The bottom of a 780 kg (laden) warehouse robot's welded frame needs a floor that ties the frame together and carries its electrics; 120 a year are needed. With x lengthwise and y across from the axis of a downward camera (38 mm ring light, 42 mm above the floor's top), side rails stand at y ±200 to ±206 from x −125 to 250, cross walls stand at x −125 and at x 396 to 402 (the latter 324 mm wide), and caster wheels sweep circles of 76 mm radius about (345, ±252). M5 screws from above hold units at (254 and 384, ±148), (53 and 127, ±168), (160, ±16 and ±144) and (±53, 0); the frame's bending pulls the floor lengthwise with up to 11 kN at x = 0, the ground lies 36 mm below its top, 25 mm must stay clear, and the aisles are mopped wet.

The floor has to be a tie, a mounting face and a belly at once, so I make it one flat plate of 6 mm S235, laser-cut, welded in and powder-coated with the frame. That leaves 30 mm to the ground.

It is 412 mm wide under the rails, as far as x = 250, then narrows to 324 mm. Its edge at y = 162 clears the casters' sweep, which comes in to y = 176, by 14 mm.

A 60 mm hole lets the camera see out, 11 mm larger all round than its ring light. Beside that hole the pull of 11 kN meets 352 × 6 mm of steel, or about 5 MPa.

The fourteen M5 holes are tapped straight into the plate. Six millimetres give seven turns of thread, so no nuts hang under the belly. The edges are broken 0.3 mm, and the threads are countersunk from below.

The model, in build123d:

```python
"""Floor plate."""

from build123d import *

SHEET_BREAK = 0.3  # cut edges of sheet and plate that a hand meets are broken so far before coating
PLATE = 6
RAIL_Y = 200
END_X = 396
TUB_Y = 162
TUB_END = 250
TUNNEL_X = 125
HEAT_PLATE_X = 319
HEAT_SCREWS = [(x, y) for x in (-65, 65) for y in (-148, 148)]
CONTACTORS, CONTACTOR_EARS = [(90, 168), (90, -168)], [(-37, 0), (37, 0)]
RESISTORS = [(160, 80), (160, -80)]
RESISTOR_EARS = [(0, -64), (0, 64)]
CAMERA_FEET = [(-53, 0), (53, 0)]


def around(centre, points):
    return [(centre[0] + x, centre[1] + y) for x, y in points]


def holes(d, points, z=0, depth=None):
    with Locations(*[(x, y, z) for x, y in points]):
        Hole(d / 2, depth)


FLOOR_M5 = [*around((HEAT_PLATE_X, 0), HEAT_SCREWS), *[p for c in CONTACTORS for p in around(c, CONTACTOR_EARS)], *[p for c in RESISTORS for p in around(c, RESISTOR_EARS)], *CAMERA_FEET]
broken = True

with BuildPart() as floor:
    with BuildSketch():
        with Locations((-TUNNEL_X, 0)):
            Rectangle(TUNNEL_X + END_X + PLATE, 2 * TUB_Y, align=(Align.MIN, Align.CENTER))
            Rectangle(TUNNEL_X + TUB_END, 2 * (RAIL_Y + PLATE), align=(Align.MIN, Align.CENTER))
        Circle(30, mode=Mode.SUBTRACT)  # the floor camera looks through here
    extrude(amount=PLATE)
    if broken:
        chamfer(floor.edges().filter_by(Plane.XY), SHEET_BREAK)
    holes(5, FLOOR_M5)
    if broken:
        chamfer(floor.edges().filter_by(GeomType.CIRCLE).group_by(SortBy.RADIUS)[0].group_by(Axis.Z)[0], SHEET_BREAK)

result = floor.part
```
